A mower's 9.5 kg battery, 320 mm across the machine, 160 mm along it and 120 mm high, stands on a flat 2 mm steel floor and must not creep forwards or back on slopes and rough ground; knocks reach 3 g, or 280 N. Two 25 mm wide straps pass over it, 44 mm either side of its middle, with their legs close against its 320 mm ends, and press it on a foam pad that is 3.5 mm thick when squeezed. This part locates battery and pad on the floor under a closed cover, and 100 are needed a year.

The straps already hold the battery sideways and down, so only its front and rear need walls. That makes the tray a plain channel with two bends, laser cut and folded from 2 mm S235 and welded to the floor.

It is 161 mm wide inside, which gives the 160 mm battery 1 mm of play. The walls are 22 mm high overall. Less the 2 mm bottom and the 3.5 mm pad, they cover the lowest 16.5 mm of the battery, enough to stop it sliding.

A 280 N knock at the top of one wall bends it with 280 × 20 = 5.6 N m. Over a 300 mm length of 2 mm sheet that is 28 MPa.

The ends stay open, and the channel stops 10 mm short of the battery at each end, clear of the strap legs.

CAD program (CadQuery, mm):

```python
"""Battery tray."""

import cadquery as cq

SHEET = 2
BATTERY_SIZE = (320, 160, 120)


def channel(thickness, width, height, length):
    """A U channel of these outside sizes that stands on z = 0 and runs along x."""
    outside = (
        cq.Workplane("XY")
        .box(length, width, height, centered=(True, True, False))
        .edges("|X and <Z")
        .fillet(2 * thickness)
    )
    inside = (
        cq.Workplane("XY", origin=(0, 0, thickness))
        .box(length, width - 2 * thickness, height - thickness, centered=(True, True, False))
        .edges("|X and <Z")
        .fillet(thickness)
    )
    return outside.cut(inside)


result = channel(SHEET, BATTERY_SIZE[1] + 2 * SHEET + 1, 22, BATTERY_SIZE[0] - 20)
```
